Near the top of a diffusion pump's jet stack, vapour rising round a central tube has to be turned outward and down through a ring nozzle. This stage does that, and holds up the tube of the nozzle above. Heights are from the top face of the stage below, which is 450 mm outside and carries three spacers 10 mm high; the throat round it must be 3 mm. The tube to be held is 194 mm outside, with its lower end at 113 mm, and the joint must be vapour tight. A 45° conical drip shield lies over the stage on three round bars, 16 mm thick and 40 mm long, that touch the stage from 151 mm off the axis outward. The pump's bore is 800 mm and water cooled at this level and for 790 mm below. The parts on top weigh about 8 kg. Surroundings are vacuum and oil vapour at about 240 °C; 60 are needed each year.

I make this as one spun cone with the nozzle's skirt at its foot, from 2 mm DC01 sheet, nickel plated. It never narrows on the way down, so it leaves the former freely; two steps with an anneal between keep the sheet from cracking.

- **Top:** a flat ring, 13 mm wide inside, surrounds a 194 mm hole. The tube stands square in it and is welded all round.
- **Cone:** the slope is 45°, parallel to the drip shield, so the three bars lie flat between them and keep an even 16 mm gap.
- **Shoulder and skirt:** the shoulder rests on the spacers. The skirt is 456 mm inside, which gives the 3 mm throat.
- **Lip:** here the wall is far away, 144 mm from the lip. The lip therefore flares steeply, 28 mm over 29 mm of height, and aims the jet at the wall about 150 mm further down. That is still on cooled wall.

The model, in OpenSCAD:

```openscad
/* Top stage. z = 0 is the underside of its flat top, 113 mm above the top face of the stage below.
   The heights in TIERS, CONE_APEX and CONE_Z are from the pump's foot. */

$fn = 360;

JET_T = 2;
JET_CORNER = 6;
RIM_W = 20;
NOZZLE_RISE = 10;
NOZZLE_GAP = 3;
SKIRT_H = 26;
LIP_H = 55;
TIERS = [[372, 640, 376], [330, 790, 387], [283, 970, 362], [223, 1190, 316], [95, 1480, 256], [70, 1530, 118]];
TOP_R = TIERS[4][0];
CONE_APEX = TIERS[3][1] + JET_T + NOZZLE_RISE + TIERS[3][0] - RIM_W / 2;  // where the top stage's cone would meet the axis
CONE_R = TOP_R + 15;  // the flat that the top tube is welded into
CONE_Z = CONE_APEX - CONE_R;

// the shoulder that sits on the spacers below, and the nozzle's skirt
shoulder = TIERS[3][1] + JET_T + NOZZLE_RISE - CONE_Z;
knee = TIERS[3][0] - RIM_W / 2;
skirt = TIERS[3][0] + JET_T + NOZZLE_GAP;
lip = TIERS[4][2];

CONE_PROFILE = [
    [TOP_R + JET_T, 0],
    [CONE_R, 0],
    [knee, shoulder],
    [skirt, shoulder],
    [skirt, shoulder - SKIRT_H],
    [lip, shoulder - LIP_H]
];

ARC_STEPS = 12;

function polar(r, a) = r * [cos(a), sin(a)];
function heading(a, b) = atan2(b[1] - a[1], b[0] - a[0]);

// Rounded corner at p between headings h1 and h2, shifted to the left by d
function corner(p, h1, h2, r, d) =
    let (
        turn = h2 - h1,
        s = sign(turn),
        centre = p - polar(r * tan(abs(turn) / 2), h1) + polar(s * r, h1 + 90)
    )
    [for (i = [0 : ARC_STEPS]) centre + polar(r - s * d, h1 - s * 90 + turn * i / ARC_STEPS)];

// Polyline with rounded corners, shifted to the left by d
function fillet_polyline(pts, r, d = 0) =
    let (
        n = len(pts),
        h = [for (i = [0 : n - 2]) heading(pts[i], pts[i + 1])]
    )
    concat(
        [pts[0] + polar(d, h[0] + 90)],
        [for (i = [1 : n - 2]) each corner(pts[i], h[i - 1], h[i], r, d)],
        [pts[n - 1] + polar(d, h[n - 2] + 90)]
    );

function reverse(v) = [for (i = [len(v) - 1 : -1 : 0]) v[i]];

module sheet(profile, thickness) {
    polygon(concat(
        fillet_polyline(profile, JET_CORNER),
        reverse(fillet_polyline(profile, JET_CORNER, thickness))
    ));
}

rotate_extrude()
    sheet(CONE_PROFILE, JET_T);
```
